A receiver antenna has to lie across the tail of a small aircraft without rattling or sliding out. Datum: midway between two vertical posts, at the level of the antenna's underside; x forward, y sideways.

- Posts: 6 mm across, at y = ±21. The deck lies 12.5 mm below the datum.
- Another fitting slides down the same posts afterwards and rests on this part at the datum level. Nothing may rise above that at the posts.
- Antenna: a sleeve 5 mm across and 74 long, its axis at x = -7.4. The last 7 mm at each end is a knob 8 mm across.
- Two cable ties, 2.5 mm wide, go round sleeve and bracket at y = ±27.8.
- Fitted by hand, without screws. Vibration from four rotors. 2,000 a year.

The posts already give two fixed points and the fitting above closes the top, so the bracket needs no fastener. Two eyes, 12.5 mm high, fill the space down to the deck. Their 5.95 mm bores grip the posts when pushed on, with a lead-in at each end. TPU allows that push fit and damps vibration; it is moulded with 0.8° of draft below a flat top.

Behind the eyes runs a rail 5 mm wide, the same as the antenna's sleeve, so a tie goes straight down both sides of the two. It is 4 mm high, joined to each eye by a short arm.

The rail is 59.6 mm long. The antenna's knobs are 60 mm apart, so they stand just outside its ends, with 0.2 mm each side, and the antenna can't slide along. The rail's ends stick out past the eyes, which leaves room for a tie on each.

The model, in build123d:

```python
"""Antenna bracket. Two eyes for the tail posts, and behind them a rail as wide as the antenna that lies on it. The rail's ends are the ears for the ties. About the middle of its top, between the posts."""

import math
from build123d import *

PLATE_T = 4
ARM_T = 9
SHORT_POST = 25
LANDING_H = 6
Z_TAIL = LANDING_H
Z_BAY = Z_ARM = Z_TAIL + PLATE_T
Z_NOSE = Z_ARM + ARM_T
Z_DECK = Z_NOSE + PLATE_T
Z_TOP = Z_DECK + SHORT_POST
TAIL_POST = (-158, 21)
POST_D = 6
SLEEVE_BORE, SLEEVE_MOUTH, DRAFT = POST_D - 0.05, 0.5, 0.8  # the soft eyes push onto their posts by hand, and the deck and the fitting above trap them
SLEEVE_D = 10.5
TEE_D = 5
TAIL_TEE_L = 74
KNOB_L = 7
TEE_ON_TAIL = Z_BAY + 15
Z_HOLDER = TEE_ON_TAIL - TEE_D / 2  # the underside of the fitting above, which stands on this bracket
BRACKET_H, RAIL_H, EAR_PLAY = Z_HOLDER - Z_BAY, 4, 0.2
DOWN = (Align.CENTER, Align.CENTER, Align.MAX)


def pair(x, y):
    return [(x, y), (x, -y)]


def section(points):
    """A half section (radius, height) to revolve about Z."""
    with BuildSketch(Plane.XZ) as sketch:
        with BuildLine():
            Polyline(points, close=True)
        make_face()
    return sketch.sketch


def sleeve_bore(length):
    """The room for a post from z = 0 up, with a lead-in at each end."""
    r, c = SLEEVE_BORE / 2, SLEEVE_MOUTH
    return section([(0, 0), (r + c, 0), (r, c), (r, length - c), (r + c, length), (0, length)])


SLEEVE_AT_TEE = SLEEVE_D / 2 - (Z_TOP - TEE_ON_TAIL) * math.tan(math.radians(DRAFT))
TEE_BEHIND = SLEEVE_AT_TEE + TEE_D / 2
RAIL_L = TAIL_TEE_L - 2 * (KNOB_L + EAR_PLAY)

y, lean = TAIL_POST[1], math.tan(math.radians(DRAFT))
with BuildPart() as bracket:
    with BuildSketch():
        with Locations((-TEE_BEHIND, 0)):
            RectangleRounded(TEE_D, RAIL_L, 0.8)
        with Locations(pair(-TEE_BEHIND / 2, y)):
            Rectangle(TEE_BEHIND, POST_D + 1)
    extrude(amount=-RAIL_H, taper=DRAFT)
    with Locations(pair(0, y)):
        Cone(SLEEVE_D / 2 - 0.3 - BRACKET_H * lean, SLEEVE_D / 2 - 0.3, BRACKET_H, align=DOWN)
    for p in pair(0, y):
        revolve(Pos(*p, -BRACKET_H) * sleeve_bore(BRACKET_H), Axis((*p, 0), (0, 0, 1)), mode=Mode.SUBTRACT)

result = bracket.part
```
